- Purpose: hold the damper that ends a robot shoulder's forward swing.
- Datum: shoulder axis, on the outer face of the reducer's flange (Ø325). Angles run from the middle one of three M12 case screws, at R152 and -22.5°, 0° and 22.5°. These screws may be longer.
- The reducer's nose, R140, rises inside the screw circle.
- The arm sweeps past 66 above the flange. Its lug that strikes the damper reaches down to 34; other lugs pass at 38 outside R176, and at 18 outside R200.
- Damper: Ø28 × 54, with an M10 stud 14 long. Its axis lies 47 above the flange and crosses the 8° radius squarely at R156. Its seat is 34 short of that radius, on the side of the -22.5° screw.
- Load: 65 kN along the damper, once per crash.
- Coolant spray. Yearly need: 300.

The damper pushes 47 mm above the flange, so the block must resist tipping as well as sliding. One solid piece of C45, milled in two set-ups, avoids a weld at the most stressed corner.

The foot is 20 thick and reaches 74 to each side of the middle screw. If friction gave nothing, the three screws would see 65,000 / (3 × 84 mm²) = 258 MPa in shear, which class 12.9 bears. Tipping adds about 17 kN to the farthest one.

The post stands between arcs of R141 and R173. It clears the reducer's nose by 1 and backs nearly all of the damper. At its middle it is about 40 thick along the push. At the foot's top its back edge sees 65 kN × 27 mm / 5,800 mm³ = 303 MPa, about where C45 yields, so it is checked after a crash. Its back ends 1.6 mm before the next screw's head. At 61 high it stays 5 under the arm, and 3 inside the lug at R176. The screws' heads end at 20 + 12 = 32, which is 2 under the lug that strikes the damper. The M10 thread lies in its front face.

CAD program (CadQuery, mm):

```python
"""Stop block."""

import math
import cadquery as cq


def polar(r, degrees):
    return (r * math.cos(math.radians(degrees)), r * math.sin(math.radians(degrees)))


J2_PCD, J2_COUNT = 304, 16
SCREW_CLEAR = 13.5  # M12
STUD, STUD_PITCH, STUD_THREAD = 10, 1.5, 14
STOP_SCREW = 2.5 * 360 / J2_COUNT  # angle of the middle screw above the horizontal, on the robot
STOP_RADII = (141, 173)
STOP_FOOT = ([(129, 74), (160, 74), (174, 32), (174, -32), (160, -74), (129, -74)], 20)  # foot: outline, height
STOP_AT, STOP_POST, STOP_DAMPER = STOP_SCREW - 8, (34, 26.5, 61), (156, 47)  # post: face, angle of its back, height; damper: radius, height

POINT_ANGLE = 140

STOP_SCREWS = [polar(J2_PCD / 2, 360 / J2_COUNT * k) for k in (-1, 0, 1)]
POST_PLAN = cq.Plane.XY().rotated((0, 0, STOP_SCREW - STOP_AT))


def stop_foot():
    outline, height = STOP_FOOT
    return (
        cq.Workplane("XY")
        .polyline(outline)
        .close()
        .extrude(height)
        .cut(cq.Workplane("XY").circle(STOP_RADII[0]).extrude(height))
        .cut(cq.Workplane("XY").pushPoints(STOP_SCREWS).circle(SCREW_CLEAR / 2).extrude(height))
    )


def stop_post():
    """Between two arcs about J2."""
    face, back, height = STOP_POST
    inner, outer = STOP_RADII
    a_in, a_out = (math.degrees(math.asin(face / r)) for r in STOP_RADII)
    return (
        cq.Workplane(POST_PLAN)
        .moveTo(*polar(inner, -a_in))
        .threePointArc(polar(inner, -(a_in + back) / 2), polar(inner, -back))
        .lineTo(*polar(outer, -back))
        .threePointArc(polar(outer, -(a_out + back) / 2), polar(outer, -a_out))
        .close()
        .extrude(height)
    )


def damper_stud():
    """Tapped hole in the face of the post, with its tap drill."""
    r, drill = STUD / 2, (STUD - STUD_PITCH) / 2
    thread = STUD_THREAD + 3
    depth = thread + 2 * STUD_PITCH
    point = drill / math.tan(math.radians(POINT_ANGLE / 2))
    return (
        cq.Workplane(POST_PLAN)
        .workplane(offset=STOP_DAMPER[1])
        .center(STOP_DAMPER[0], -STOP_POST[0])
        .polyline([(0, -depth - point), (drill, -depth), (drill, -thread), (r, -thread), (r, 0.01), (0, 0.01)])
        .close()
        .revolve(360, (0, 0), (0, 1))
    )


result = stop_foot().union(stop_post()).cut(damper_stud())
```
